The slide carries a live bypass blade upward by 26.8 mm; it bridges the pole at 15 mm, before two meter jaws open. Datum: meter centre on the back wall; u left, y up, z forward (mm). Positions are for the slide lowered.

- Blade: 4 thick, back at u 54.5, y -69 to 12, with 4.2 holes at y -45 and -3, z 45. A leaf spring covers its back from z 50.
- Earthed shaft at y 0, z 18, in a plastic sleeve of 14 diameter. A plastic crank pin, 8 thick at 22 radius, swings 37.5 degrees each way from straight out and pushes with up to 650 N. Its arm swings beside the slide at u 44.6 to 51.6, the tip reaches z 46, and the pin ends at u 54.3.
- Block: guide slot u 51.5 to 55, y ±37.8. Copper feet, z 31 to 35, lie beside it and cross it beyond y ±27.
- Jaw tails: flats 14.2 wide at y ±36.5, outer face u 51.5, pivots at u 42, z 70. Push them in from about 18 mm of travel; at 22 they must have turned 7.2 degrees. Each pushes back with 230 N. The fixed jaws around them start at y ±21.5 and reach out to u 47.

15,000 a year.

Order is everything here: the blade must bridge the pole before the jaws let go. Blade pegs and cams are therefore moulded in one piece, which fixes their timing. Flame-retardant PA6-GF30 insulates the blade from the shaft.

The body is a 2.5 mm plate with 0.5 mm of play on each side in the block's slot. A slot 14.3 mm wide rides on the shaft's sleeve. The crank pin works in a second slot across the travel, since the pin also moves forward and back by 22 x (1 - cos 37.5°) = 4.5 mm. The round pin ends 0.2 mm short of the plate's outer face and meets the slot's straight side along a line 2.3 mm long: at 650 N, with 6 GPa for both plastics, Hertz gives a peak of about 280 MPa on a strip 1.3 mm wide. That is too much for PA6-GF30, so pin and slot flatten until the strip is some 2.5 mm wide, at 650 / (2.5 x 2.3) = 113 MPa. This costs up to 0.2 mm of travel; blade and cams lag together, and the cams have 26.8 - 22 = 4.8 mm to spare.

Two cams rise at 18 degrees. With 11 degrees of friction they need 2 x 230 x tan 29° = 255 N. The jaws' push also presses the blade on its contacts; at a friction of 0.3 that adds 2 x 230 x 0.3 = 138 N, which makes 393 N before the leaf spring's own drag. Their lands lean by 7.2 degrees, so that the opened tails lie flat on them.

The plate runs 0.2 mm above the copper feet and ends at z 49.5, just below the leaf spring. Two 4 mm pegs carry the blade loosely, so it can settle flat on its contacts. They are 3 mm long and stay below its face.

The part in CadQuery (millimetres):

```python
"""Left slide, drawn as its mirror image with x as u; in the finished part x runs to the right, so u is -x."""

from math import radians, sin, tan
import cadquery as cq

BLOCK_H = 31
DRAFT = 1
JAW = 36.5
JAW_T = 2.5
JAW_W = 30
WING_X = 47
TERMINAL_T = 4
DECK = BLOCK_H + TERMINAL_T
ROCKER_T = 2
ROCKER_R = 3
ROCKER_W = JAW_W - 2 * JAW_T - 0.8
TAIL_X = 51.5
TAIL_FLAT = ROCKER_W - 2 * (ROCKER_T + ROCKER_R)
RELEASED = 7.2
PIVOT_X = 42
PIVOT_Z = 70
SHAFT_Z = 18
TRAVEL = 75
CRANK_R = 22
CRANK_PIN = 8
SLEEVE_D = 14
STROKE = 2 * CRANK_R * sin(radians(TRAVEL / 2))
SLIDE_X, SLIDE_T, SLIDE_TOP, YOKE_Y, KEEL, HOOD, PLAY = 52, 2.5, 49.5, -STROKE / 2, 12.5, 6.3, 0.3
CAM_FULL, CAM_ANGLE, CAM_Z = 22, 18, (39.5, 47.5)
BLADE_X = SLIDE_X + SLIDE_T
BLADE_ENDS = (-69, 12)
BLADE_PEGS, PEG_D = [(-45, 45), (-3, 45)], 4  # the blade floats on them and lies flat on the contacts


def both_sides(half):
    """Points of one half, followed by their mirror image."""
    return [*half, *[(-x, y) for x, y in reversed(half)]]


def cam(y):
    """Ramp and land for the jaw at y; the land leans so that the released tail lies flat on it."""
    edge, rise = y - TAIL_FLAT / 2, 6
    heel, crest = max(edge - STROKE - 1, BLADE_ENDS[0]), edge - CAM_FULL
    toe = crest + rise / tan(radians(CAM_ANGLE))
    wedge = (
        cq.Workplane("XY")
        .polyline([(TAIL_X, heel), (TAIL_X + rise, heel), (TAIL_X + rise, toe), (TAIL_X, crest)])
        .close()
        .extrude(PIVOT_Z)
        .rotate((PIVOT_X, 0, PIVOT_Z), (PIVOT_X, 1, PIVOT_Z), RELEASED)
    )
    limits = (
        cq.Workplane("XY")
        .box(SLIDE_X - WING_X, toe - heel, CAM_Z[1] - CAM_Z[0], centered=False)
        .translate((WING_X, heel, CAM_Z[0]))
    )
    return wedge.intersect(limits)


def hood():
    """Bent strip over the yoke, drafted towards its free end."""
    foot, top = 46.5, 53 + SLIDE_T / 2
    inner, outer = SLIDE_T, 2 * SLIDE_T  # bend radii
    half_out, half_in = HOOD + SLIDE_T / 2, HOOD - SLIDE_T / 2
    bend_y, bend_z = half_out - outer, top - outer
    return (
        cq.Workplane("YZ", origin=(SLIDE_X, YOKE_Y, 0))
        .moveTo(-half_out, foot)
        .lineTo(-half_out, bend_z)
        .tangentArcPoint((outer, outer))
        .lineTo(bend_y, top)
        .tangentArcPoint((outer, -outer))
        .lineTo(half_out, foot)
        .lineTo(half_in, foot)
        .lineTo(half_in, bend_z)
        .tangentArcPoint((-inner, inner))
        .lineTo(-bend_y, top - SLIDE_T)
        .tangentArcPoint((-inner, -inner))
        .lineTo(-half_in, foot)
        .close()
        .extrude(40 - SLIDE_X, taper=DRAFT)
    )


def make_right_slide():
    """Carries the bypass blade and the two cams that open the jaws; its keel rides on the shaft's plastic sleeve."""
    sole, end, reach = DECK + 0.2, BLADE_ENDS[0], (STROKE + SLEEVE_D) / 2 + 2.3
    keel = [(YOKE_Y + y, z) for y, z in both_sides([(-KEEL, sole), (-KEEL, 29), (-reach, 29), (-reach, 7.5)])]
    plate = [(JAW - 3, sole), (JAW, sole + 1), (JAW, SLIDE_TOP), (end, SLIDE_TOP), (end, sole + 1), (end + 3, sole)]
    slide = cq.Workplane("YZ", origin=(SLIDE_X, 0, 0)).polyline(keel + plate).close().extrude(SLIDE_T)

    core_section = cq.Sketch().rect(6.5, CAM_Z[1] - CAM_Z[0] - 5).vertices().fillet(1)
    for y in (JAW, -JAW):
        crest = y - TAIL_FLAT / 2 - CAM_FULL
        core = (
            cq.Workplane("YZ", origin=(BLADE_X, crest + 1.75, sum(CAM_Z) / 2))
            .placeSketch(core_section)
            .extrude(-SLIDE_T, taper=DRAFT)
        )
        slide = slide.union(cam(y)).cut(core)  # cored behind the cam

    rib = (
        cq.Workplane("YZ", origin=(SLIDE_X, YOKE_Y, 47.5))
        .rect(2 * HOOD, 2)
        .extrude(44 - SLIDE_X, taper=DRAFT)
    )
    slide = slide.union(hood()).union(rib)  # rib over the yoke

    slots = (
        cq.Workplane("YZ", origin=(SLIDE_X, 0, 0))
        .moveTo(YOKE_Y, SHAFT_Z)
        .slot2D(STROKE + 0.6 + SLEEVE_D + PLAY, SLEEVE_D + PLAY)
        .moveTo(YOKE_Y, SHAFT_Z + CRANK_R - 2.3)
        .slot2D(5 + CRANK_PIN + PLAY, CRANK_PIN + PLAY, 90)
        .extrude(SLIDE_T)
    )
    pegs = cq.Workplane("YZ", origin=(BLADE_X, 0, 0)).pushPoints(BLADE_PEGS).circle(PEG_D / 2).extrude(3)
    return slide.cut(slots).union(pegs)


result = make_right_slide().mirror("YZ")
```
